A folding wagon's floor rests at mid-length on one rod that runs from side to side. Four floor rails lie on it at ±168.6 and ±185.5 mm from its middle. Beyond its ends, two linkage bars a side must turn about its axis; they are centred at ±228.4 and ±240.3 mm, are 10 mm thick and have 8.4 mm holes. A spread load puts 500 N on the rod, and one heavy item set down in the middle 1,000 N. The rod must come out for repair. Five a year.

This is a beam in bending whose ends must also be pivots. The worst case is 1,000 N carried wholly by the inner rails: 500 N × (234.4 − 168.6) mm = 33 N m. A solid 12 mm rod has 170 mm³, which gives 194 MPa against S235's 235. At 10 mm the stress would be 335 MPa, and the rod would stay bent.

I saw it from bright round bar to 445 mm. Each end then stops 0.9 mm short of the inner linkage bar, so the bars can't rub on it.

Turning long journals on a thin rod would be slow, so the pivots are bought 8 mm shoulder screws. Each end is tapped M6, 14 mm deep in an 18 mm drilled hole. The shoulder seats on the rod's end face and carries both bars, and unscrewing it frees the rod. Powder coat covers the outside.

The part in FreeCAD (millimetres):

```python
"""Cross rod."""

import FreeCAD as App
import Part
from FreeCAD import Vector

SIDES = (-1, 1)
ROD_D, ROD_LENGTH, ROD_TAP = 12, 445, (14, 18)  # the tap's and the drill's depth

rod = Part.makeCylinder(ROD_D / 2, ROD_LENGTH, Vector(-ROD_LENGTH / 2, 0, 0), Vector(1, 0, 0))
for s in SIDES:
    end = Vector(s * ROD_LENGTH / 2, 0, 0)
    inward = Vector(-s, 0, 0)
    rod = rod.cut(Part.makeCylinder(3, ROD_TAP[0], end, inward))  # M6
    rod = rod.cut(Part.makeCylinder(2.5, ROD_TAP[1], end, inward))

result = rod
Part.show(result)
```
